This is the floor of a drone's hub, with a matching plate 50 mm above it. With the origin on the centreline and y toward the tail, saddles for three arms take M4 screws 26 mm to each side of lines at 220°, 320° and 90°, at radii of 110 and 250 mm on the first two and 135 and 275 mm on the third. Two webs take M4 screws at x ±41 and y −81, 1, 47, 93 and 129; the landing gear's M4 screws come up from below at x ±132 and y ±93 and ±129. A computer stands on dampers for 6.5 mm holes at x ±47 and y −173 and −127. Two radios take M3 screws at x ±18 and ±54 and y −232, and a rangefinder under the plate takes two at x ±18 and y −258, with a 10 mm hole midway for its lead. The satellite receiver's socket has an M8 bush at x 52, y 260, and a switch panel under the plate's edge takes 3 mm rivets at x −201.8, y −3.3 and at x −176.4, y 51.1. An arm's full thrust of 172 N brings a bending moment of 70 N m at its outer saddle and 95 N m at its inner one, and a dome closes over the plate, its rim running from y −303 to 334. Two captive screws, in ferrules pressed into 7 mm holes at x ±221.9 and y −51.1, and two M4 ball studs at x ±125.4 and y 176.5 hold the dome. Forty are built a year.

Spaced 50 mm from its partner, this plate works as the flange of a deep box. Inside the inner saddle the arm's 95 N m becomes 95 / 0.052 = 1.83 kN of tension in the sheet. A strip 20 mm wide and 2 mm thick would carry that at 46 MPa, so 2 mm of 6061-T6 is enough and most of the area can go.

The outline runs from y −274 to 294, within the dome's rim in plan, and follows the arms and the gear screws. Windows between the load lines save mass and let leads through; their corners are rounded to avoid cracks.

Laser cutting makes the outline, windows and most holes in one setting, which suits forty plates with so many hole positions. The landing gear's holes are 5.4 mm and take pressed-in nuts, because 2 mm sheet is too thin for an M4 thread. The plate is anodised with those seats masked.

The model, in build123d:

```python
"""Lower plate."""

import math
from build123d import *

HUB_T = 2
CLEAR = {3: 3.4, 4: 4.5, 5: 5.5}
CLINCH_HOLE = {3: 4.2, 4: 5.4}
RIVET_HOLE = 3.2
ARM_Z = 600
ARM_L = 505
FRONT_SPREAD, FRONT_REACH, REAR_REACH = 50, 660, 685
ARM_HEADINGS = (270 - FRONT_SPREAD, 270 + FRONT_SPREAD, 90)
ARM_REACHES = (FRONT_REACH, FRONT_REACH, REAR_REACH)
CLAMP_BOLT = 26
CLAMP_SPAN = 140
ARM_CAP_SCREW = 12.5
ROOT_PIN = 15
MOUNT_L = 122
FLANGE_T = 10
SLEEVE_L = 55
SOCKET_DEPTH = 56
ARM_TIP = FLANGE_T - MOUNT_L / 2 - (FLANGE_T + SLEEVE_L - SOCKET_DEPTH)
ARM_ROOT = ARM_TIP - ARM_L
LEG_SPAN = 222
BEAM_Z = 555
BEAM_SCREW = 18
BEAM_CLAMP_H = 18
HANGER_X = 132
FLOOR_Z = BEAM_Z + BEAM_CLAMP_H + HUB_T  # top of this plate above the ground, in the whole drone; here its underside lies on z = 0
UNDER = FLOOR_Z - HUB_T
LOWER_OUTLINE = [(60, -274), (178, -208), (232, -144), (238, -45), (158, 130), (131, 203), (42, 294)]
LOWER_WINDOWS = [[(56, -36), (100, -36), (199, -130), (216, -108), (200, -25), (150, 82), (56, 82)],
                 [(34, 150), (122, 142), (102, 205), (66, 242), (34, 242)],
                 [(57, -104), (72, -104), (163, -173), (150, -203), (70, -246)],
                 [(58, 97), (116, 97), (116, 127), (58, 127)]]
WINDOW_R = 6
CHUTE_Y = -40
CHUTE_GRID = 82
COMPUTER_Y = -150
DAMPER_GRID = (94, 46)
DAMPER_NECK = 6.5
PLUG_HOLE = 10
RADIO_X = 36
RADIO_Y = -232
RADIO_SCREWS = 36
RANGER_Y = -258
BUTTON_HOLE = 8.2
PUCK_SOCKET = (52, 260)
CONSOLE_AT = (-200, 29)
CONSOLE_HEADING = 155
CONSOLE_FOOT = 19
CONSOLE_RIVETS = 60
BRACKET_NUT = 23
BRACKETS = [(243.4, -43, 20.5, 24), (146.6, 185.3, 22.5, 10.5)]  # x, y, turn and lean of the dome's wall
FERRULE_HOLE = 7
STUD_COLLAR = 1
CUP_LIP = 2
Z = Vector(0, 0, 1)
SIDES = (-1, 1)


def frame(origin, z=Z, x=None):
    """A place whose z and x axes point as given."""
    return Plane(origin=origin, z_dir=z, x_dir=x).location


def polar(radius, angle):
    return radius * math.cos(math.radians(angle)), radius * math.sin(math.radians(angle))


def grid(width, length, x=0, y=0):
    return [(x + i * width / 2, y + j * length / 2) for i in SIDES for j in SIDES]


def mirrored(half):
    return [(-x, y) for x, y in reversed(half)]


def rounded(points, radius):
    with BuildSketch(mode=Mode.PRIVATE) as shape:
        Polygon(*points, align=None)
        fillet(shape.vertices(), radius)
    face = shape.sketch.face()
    return face if face.normal_at().Z > 0 else -face


ARMS = [Pos(*polar(reach, heading), ARM_Z) * Rot(0, 0, heading) for heading, reach in zip(ARM_HEADINGS, ARM_REACHES)]
CLAMP_XS = (ARM_ROOT + ROOT_PIN, ARM_ROOT + ROOT_PIN + CLAMP_SPAN)
CLAMP_BOLTS, CAP_SCREWS = [[tuple((arm * Pos(x, side * y)).position)[:2] for x in CLAMP_XS for arm in ARMS for side in SIDES] for y in (CLAMP_BOLT, ARM_CAP_SCREW)]
HANGERS = grid(2 * HANGER_X, LEG_SPAN)
HANGER_HOLES = [(x, y + side * BEAM_SCREW) for x, y in HANGERS for side in SIDES]
WEB_YS = (CHUTE_Y - CHUTE_GRID / 2, CHUTE_Y + CHUTE_GRID / 2, 47, LEG_SPAN / 2 - BEAM_SCREW, LEG_SPAN / 2 + BEAM_SCREW)
RADIO_HOLES = [(i * RADIO_X + j * RADIO_SCREWS / 2, RADIO_Y) for i in SIDES for j in SIDES]
RANGER_HOLES = [(side * RADIO_SCREWS / 2, RANGER_Y) for side in SIDES]
CONSOLE = frame((*CONSOLE_AT, UNDER), -Z, Vector(*polar(-1, CONSOLE_HEADING)))  # x runs in under the hub, and z down
CONSOLE_HOLES = [(CONSOLE_FOOT - 7, side * CONSOLE_RIVETS / 2) for side in SIDES]


def web_holes(ys):
    return [(side * CHUTE_GRID / 2, y) for side in SIDES for y in ys]


def spots(places, points):
    """Where the points of each place lie in plan."""
    return [tuple((at * Pos(*point)).position)[:2] for at in places for point in points]


def holes(points, d):
    with Locations(*points):
        Circle(d / 2, mode=Mode.SUBTRACT)


def window(x, y, width, length, radius=WINDOW_R):
    with Locations((x, y)):
        RectangleRounded(width, length, radius, mode=Mode.SUBTRACT)


def arm_windows(start, end, width):
    """Along both front arms; start and end are measured from the inner clamp."""
    with Locations(*[Pos(0, 0, -ARM_Z) * arm * Pos(CLAMP_XS[0] + (start + end) / 2, 0) for arm in ARMS[:2]]):
        RectangleRounded(end - start, width, WINDOW_R, mode=Mode.SUBTRACT)


def hub_outline(half, windows):
    with BuildSketch(mode=Mode.PRIVATE) as shape:
        add(rounded(half + mirrored(half), 2 * WINDOW_R))
        for points in windows:
            for side in (points, mirrored(points)):
                add(rounded(side, WINDOW_R - 2), mode=Mode.SUBTRACT)
    return shape.sketch


BRACKET_PLACES = [frame((side * x, y, FLOOR_Z + lift), Z, Vector(*polar(1, 90 + side * (90 + turn))))
                  for (x, y, turn, _), lift in zip(BRACKETS, (0, STUD_COLLAR + CUP_LIP)) for side in SIDES]

with BuildPart() as part:
    with BuildSketch():
        add(hub_outline(LOWER_OUTLINE, LOWER_WINDOWS))
        window(0, 8, 52, 148)
        window(0, 202, 36, 104)
        window(0, COMPUTER_Y, 70, 84)
        window(0, -210, 72, 16)
        arm_windows(86, 126, 30)
        holes(CLAMP_BOLTS + web_holes(WEB_YS) + spots(BRACKET_PLACES[2:], [(BRACKET_NUT, 0)]), CLEAR[4])
        holes(HANGER_HOLES, CLINCH_HOLE[4])
        holes(spots(BRACKET_PLACES[:2], [(BRACKET_NUT, 0)]), FERRULE_HOLE)
        holes(spots([CONSOLE], CONSOLE_HOLES), RIVET_HOLE)
        holes(RADIO_HOLES + RANGER_HOLES, CLEAR[3])
        holes(grid(*DAMPER_GRID, y=COMPUTER_Y), DAMPER_NECK)
        holes([(0, RANGER_Y)], PLUG_HOLE)
        holes([PUCK_SOCKET], BUTTON_HOLE)
    extrude(amount=HUB_T)

result = part.part
```
